The larger part of a wet-area working deck needs a floor, one a year, that carries a person of 1500 N and several small devices. Taking one corner as datum, two timbers 145 mm wide run lengthwise under the floor's edges, from 0 and from 463 mm across, with pilot holes at 22.5, 122.5, 485.5 and 585.5 mm across and 47, 447 and 857 mm along; a cross timber ends at 922 mm along, with pilot holes at 194 and 414 mm across, 899.5 mm along. Across and along, a lamp with a 16 mm shank stands at 229/197, an M6 hose-clip bolt at 52/32, and screws 4 × 20 with 4 mm grip hold two boxes at 68/126, 16/208, 522/626 and 450/758.

A person may stand between the timbers, where 318 mm is unsupported. Plywood spreads that load in both directions, so one panel needs no further joists. At 22 mm thick, with the load taken by a strip 300 mm wide, the stress is 1500 × 318 / 4 / 24,200 = 4.9 MPa. At the free end, where only half that strip helps, it is 9.9 MPa.

The panel is 608 × 922 mm: flush with the outer edges of the long timbers and with the end of the cross timber. Routing cuts outline and holes in one setting, and paint seals the wood. Paint alone would leave the top smooth, and a person could slip on it when it is wet. So the last coat but one is strewn, while wet, with quartz sand of 0.4 to 0.8 mm wherever a person may stand, and the last coat binds the grains. The countersinks, the other holes and the devices' seats are masked from the sand, so that screws and devices sit flat.

Fourteen countersunk holes follow the timbers' pilots, so no screw head stands up underfoot. The lamp gets a 16.5 mm hole and the clip a 6.6 mm one. The boxes' four pilot holes are 16.5 mm deep and stop inside the panel, which keeps its underside closed there.

The part in build123d (millimetres):

```python
"""Far panel."""

from functools import cache
from typing import NamedTuple
from build123d import *

TOWER_W = 800
MID_X = TOWER_W / 2
TIMBER_W = 45
PLANK_W = 145  # width of the long timbers
PLANK_ROWS = [s * (PLANK_W - TIMBER_W) / 2 for s in (-1, 1)]
DECK_X = 96
DECK_START = 95
DECK_SEAM = 480
DECK_END = 1405
SEAM_GAP = 3
FAR_PANEL_T = 22
DECK_W = TOWER_W - 2 * DECK_X
NEAR_SCREW_Y, FAR_SCREW_Y, BATTEN_SCREW = (170, 440), (530, 930, 1340), 110
PILOT_D, WOOD_HOLE, WOOD_SINK = 2.8, 4.5, 8
LAMP_AT = (325, 680)
LAMP_SHANK = 16
JUNCTION_AT, JUNCTION = (138, 650), (70, 100, 40)
DECK_CLIP_AT = (148, 515)
STATION_AT, STATION = (582, 1175), (90, 150, 65)
WELL_IN = 9
WELL_PILOT = 16.5
CLEAR = {3: 3.4, 4: 4.5, 5: 5.5, 6: 6.6, 8: 9}
Z = Vector(0, 0, 1)
UP, DOWN = (Align.CENTER, Align.CENTER, Align.MIN), (Align.CENTER, Align.CENTER, Align.MAX)


def on(origin, z=Z, x=None):
    """A place at origin, with its own z and x along these."""
    return Plane(origin, x_dir=x, z_dir=z).location


class Drilling(NamedTuple):
    """One hole: a flat one is a counterbore, a sink a 90 degree countersink, a pointed one ends in the drill's cone."""
    at: tuple
    along: tuple
    d: float
    depth: float
    through: bool = False
    tap: float = 0
    thread: float = 0
    sink: float = 0
    flat: bool = False
    ream: bool = False
    pointed: bool = False


def through(points, along, d, depth, sink=0):
    return [Drilling(tuple(p), tuple(along), d, depth, True, sink=sink) for p in points]


def blind(points, along, d, depth, **more):
    return [Drilling(tuple(p), tuple(along), d, depth, **more) for p in points]


def drill(holes):
    """Cuts the holes into the part that is being built."""
    for kind in dict.fromkeys(h[1:] for h in holes):
        alike = [h for h in holes if h[1:] == kind]
        h = alike[0]
        with Locations(*[on(k.at, -Vector(k.along)) for k in alike]):
            point = 0.3 * h.d * h.pointed
            Cylinder(h.d / 2, h.depth - point, align=DOWN, mode=Mode.SUBTRACT)
            if point:
                with Locations((0, 0, -h.depth)):
                    Cone(0.05, h.d / 2, point, align=UP, mode=Mode.SUBTRACT)
            if h.tap:
                Cylinder(h.tap / 2, h.thread, align=DOWN, mode=Mode.SUBTRACT)
            if h.sink:
                Cone(h.d / 2, h.sink / 2, (h.sink - h.d) / 2, align=DOWN, mode=Mode.SUBTRACT)


BEARER_X = (DECK_X + PLANK_W / 2, TOWER_W - DECK_X - PLANK_W / 2)
BATTEN_Y = (DECK_START + TIMBER_W / 2, DECK_END - TIMBER_W / 2)
NEAR_SCREWS, FAR_SCREWS = ([(x + off, y) for x in BEARER_X for off in PLANK_ROWS for y in rows] + [(MID_X + s * BATTEN_SCREW, batten) for s in (-1, 1)]
                           for rows, batten in zip((NEAR_SCREW_Y, FAR_SCREW_Y), BATTEN_Y))


def board_holes(screws, t, corner=(0, 0)):
    return through([(x - corner[0], y - corner[1], t) for x, y in screws], -Z, WOOD_HOLE, t, WOOD_SINK)


def wells(size):
    """Two opposite corners of a box."""
    return [(s * (size[0] / 2 - WELL_IN), s * (WELL_IN - size[1] / 2)) for s in (-1, 1)]


def wells_at(size, at, turn=0):
    return [tuple(Vector(at) + Vector(p).rotate(Axis.Z, turn))[:2] for p in wells(size)]


DECK_WELLS = wells_at(JUNCTION, JUNCTION_AT) + wells_at(STATION, STATION_AT)
FAR_CORNER = (DECK_X, DECK_SEAM + SEAM_GAP)
FAR_PANEL = ((DECK_W, DECK_END - FAR_CORNER[1], FAR_PANEL_T), board_holes(FAR_SCREWS, FAR_PANEL_T, FAR_CORNER)
             + through([(LAMP_AT[0] - FAR_CORNER[0], LAMP_AT[1] - FAR_CORNER[1], FAR_PANEL_T)], -Z, LAMP_SHANK + 0.5, FAR_PANEL_T)
             + through([(DECK_CLIP_AT[0] - FAR_CORNER[0], DECK_CLIP_AT[1] - FAR_CORNER[1], FAR_PANEL_T)], -Z, CLEAR[6], FAR_PANEL_T)
             + blind([(x - FAR_CORNER[0], y - FAR_CORNER[1], FAR_PANEL_T) for x, y in DECK_WELLS], -Z, PILOT_D, WELL_PILOT))


@cache
def make_far_panel():
    with BuildPart() as part:
        Box(*FAR_PANEL[0], align=Align.MIN)  # its top gets sand in the paint, against slipping
        drill(FAR_PANEL[1])
    return part.part


result = make_far_panel()
```
